This cover closes a mains power box that is stacked tightly between other rack units.

Datum: centre of the box's top rim, x across, y along, z up; mm.
- Rim 95.3 x 443; the cover may not overhang it.
- M3 threads in the rim at x = -40.65 (y -196, -31, 134), x = 40.65 (y -144.5, -25, 146) and x = 0 (y ±214.5). The screws have flat heads 6 across and 1.05 high.
- Cover, finish and screw heads together rise at most 1.5 above the rim.
- A pressed M5 earth stud points inward at (17.2, 202).
- Outlets and one breaker below the stretch from y = -205 to -40 give off part of about 8 W and need air. No finger or tool tip over 2 may enter.
- Room up to 40 °C, no fan.
- Keep a plain field of 30 x 100 for a label.

Yearly need: 4,000.

Height decides this part. DC01 sheet 1.2 thick leaves 0.3 for coat and scatter. The screw heads must sink into it, so each hole is 4.8 with a 90° countersink to 6.5. That is 0.85 deep and leaves 0.35 of sheet beneath. The heads end 0.05 above the bare face.

The outline is 94.5 x 442.2, set in 0.4 on every side so that it never overhangs the rim.

For air there are 312 holes of 1.6, too small for a 2 mm tip, in staggered columns between y = -200 and -44. The narrowest web between two holes is 1.7, more than the sheet's thickness, so the sheet stays flat under a cluster tool on the turret punch. The open area is only 627 mm², and most of the heat still leaves through the steel. The rest of the sheet stays plain, with room for the label. Powder coat follows, with the earth point masked.

CAD program (FreeCAD, mm):

```python
"""Lid."""

import FreeCAD as App
import Part
from FreeCAD import Vector

LENGTH = 443
DEPTH = 95.3
T = 1.2
LID_INSET = 0.4
SCREW_X, SCREW_Y = DEPTH / 2 - 7, LENGTH / 2 - 7
LID_SCREWS = ([(-SCREW_X, y) for y in (-196, -31, 134)] + [(SCREW_X, y) for y in (-144.5, -25, 146)]
              + [(0, -SCREW_Y), (0, SCREW_Y)])
LID_HOLE = 4.8
LID_SINK = 6.5
VENT_D, VENT_PITCH, VENT_STAGGER = 1.6, 5.6, 2.8
VENT_X, VENT_Y = -18.6, -179.6  # first hole of the main field
VENT_GROUPS, VENT_GROUP_PITCH, VENT_PAIR_PITCH = 3, 11.1, 6.6
VENT_RUNS = [(0, 0, 25), (1, 0.5, 24), (0, -3, 1), (1, -3.5, 2)]  # column of a pair, first row, holes
STUD_D = 5
LID_STUD = (17.2, 202)

vents = [(VENT_X + group * VENT_GROUP_PITCH + pair * VENT_PAIR_PITCH + column * VENT_STAGGER,
          VENT_Y + (first + row) * VENT_PITCH)
         for group in range(VENT_GROUPS) for pair in (0, 1)
         for column, first, rows in VENT_RUNS for row in range(rows)]

width, length = DEPTH - 2 * LID_INSET, LENGTH - 2 * LID_INSET
lid = Part.makeBox(width, length, T, Vector(-width / 2, -length / 2, 0))

holes = [Part.makeCylinder(VENT_D / 2, T, Vector(x, y, 0)) for x, y in vents]
holes.append(Part.makeCylinder(STUD_D / 2, T, Vector(*LID_STUD, 0)))
holes += [Part.makeCylinder(LID_HOLE / 2, T, Vector(x, y, 0)) for x, y in LID_SCREWS]
lid = lid.cut(holes)

# 90 degree countersinks, as deep as their radius
sinks = [Part.makeCone(0, LID_SINK / 2, LID_SINK / 2, Vector(x, y, T - LID_SINK / 2))
         for x, y in LID_SCREWS]
lid = lid.cut(sinks)

result = lid
Part.show(result)
```
